This piece hangs a camera gimbal's pan motor from a plate above it. Datum: pan axis at the motor's mounting face; z up, mm.

Below sits the motor's carrier, Ø38, with a Ø17.95 pilot standing 1.5 up. Four M2 screws from above hold it at (±9.2, ±9.2). Three motor pins rise to z = 4 at x = −12.5, y = −3, 0 and 3. They are soldered to an encoder board, Ø33 × 1, which the same screws clamp. Its lowest face must lie at z = 2. A turning nut and magnet, Ø13, reach z = 6 through the board.

The plate above is 1.5 thick and takes four M3 screws at (±16, ±16). The board's cable comes down through it at x = 27, and the gimbal's loom on the pan axis, on into the motor's hollow shaft. Both pass one open slot, 12 wide, from x = −6 to 33.

The motor carries 0.75 kg and gives up to 0.25 N·m; a landing reaches 3 g. Light rain. 300 a year.

The motor's bearings need a true seat and the encoder needs cover, so I mill a shallow box from 6061-T6 plate. Two set-ups reach everything.

It is 12 mm thick with a 2 mm floor, which puts the encoder board at z = 2. A 34 mm pocket takes the 33 mm board and leaves 6 mm above the magnet for parts and wires. The plate above serves as the lid, but its 12 mm slot stays open over the encoder board and can let spray in. The board must therefore be lacquered on both faces before it goes in, as its underside then lies on the floor, all but its socket and the holes and upper pads for the motor's pins. The joints are lacquered once the pins are soldered. An 18 mm hole centres the carrier's pilot, and a 4 mm wide slot keeps the motor's pins and their pads off the metal.

The pocket continues into a duct 12 mm wide, out to x = 34, where the cable comes down. The outline tapers round it, which saves metal.

The M3 threads stand in the corners with about 4 mm of metal to the pocket. At 3 g the load is 0.75 × 9.81 × 3 = 22 N, or about 6 N a screw.

The model, in CadQuery:

```python
"""Pan housing, drawn upside down: z points down from the motor's mounting face, so the brief's z = 2 is z = -2 here."""

from math import radians, tan
import cadquery as cq

PITCH = {2: 0.4, 2.5: 0.45, 3: 0.5, 4: 0.7}
CLEAR = {2: 2.4, 2.5: 2.9, 3: 3.4, 4: 4.3}


def square(x, y, centre=(0, 0)):
    return [(centre[0] + a * x, centre[1] + b * y) for b in (-1, 1) for a in (-1, 1)]


CARRIER_PILOT = 18
CARRIER_BOLTS = square(9.2, 9.2)
PHASE_X = -12.5
PHASE_PINS = (-3, 0, 3)
LINK_T = 12
LEG_FLOOR = 2
DUCT_W = 12
DUCT_R = 3.5
ENCODER_POCKET = 34
HOUSING_OUTLINE = [(-21, 21), (21, 21), (37, 9), (37, -9), (21, -21), (-21, -21)]
HOUSING_BOLTS = square(16, 16)
HOUSING_DUCT = 34
PHASE_SLOT = 4


def tapped_hole(d, depth):
    """The room of a blind tapped hole, from its mouth at the origin up along z."""
    core, reach = (d - PITCH[d]) / 2, depth + 3 * PITCH[d]
    return (
        cq.Workplane("XZ")
        .polyline([
            (0, 0), (d / 2, 0), (d / 2, depth), (core, depth),
            (core, reach), (0, reach + core * tan(radians(20))),
        ])
        .close()
        .revolve(360, (0, 0, 0), (0, 1, 0))
    )


body = (
    cq.Workplane("XY")
    .polyline(HOUSING_OUTLINE)
    .close()
    .extrude(-LINK_T)
    .edges("|Z and (not >X)")
    .fillet(5)
    .edges("|Z and >X")
    .fillet(4)
)

# encoder seat
encoder_pocket = (
    cq.Workplane("XY", origin=(0, 0, -LINK_T))
    .circle(ENCODER_POCKET / 2)
    .extrude(LINK_T - LEG_FLOOR)
)
pilot = cq.Workplane("XY").circle(CARRIER_PILOT / 2).extrude(-LINK_T)
phase_slot = (  # clears the pads of the stator's pins
    cq.Workplane("XY", origin=(PHASE_X, 0, 0))
    .slot2D(PHASE_PINS[-1] - PHASE_PINS[0] + PHASE_SLOT, PHASE_SLOT, 90)
    .extrude(-LEG_FLOOR)
)
body = body.cut(encoder_pocket).cut(pilot).cut(phase_slot)

housing_way = (
    cq.Workplane("XY", origin=(HOUSING_DUCT / 2, 0, -LINK_T))
    .rect(HOUSING_DUCT, DUCT_W)
    .extrude(LINK_T - LEG_FLOOR)
    .edges("|Z")
    .fillet(DUCT_R)
)
body = body.cut(housing_way)

seat_holes = cq.Workplane("XY").pushPoints(CARRIER_BOLTS).circle(CLEAR[2] / 2).extrude(-LEG_FLOOR)
body = body.cut(seat_holes)

bolt_hole = tapped_hole(3, 7.5)
for x, y in HOUSING_BOLTS:
    body = body.cut(bolt_hole.translate((x, y, -LINK_T)))

result = body
```
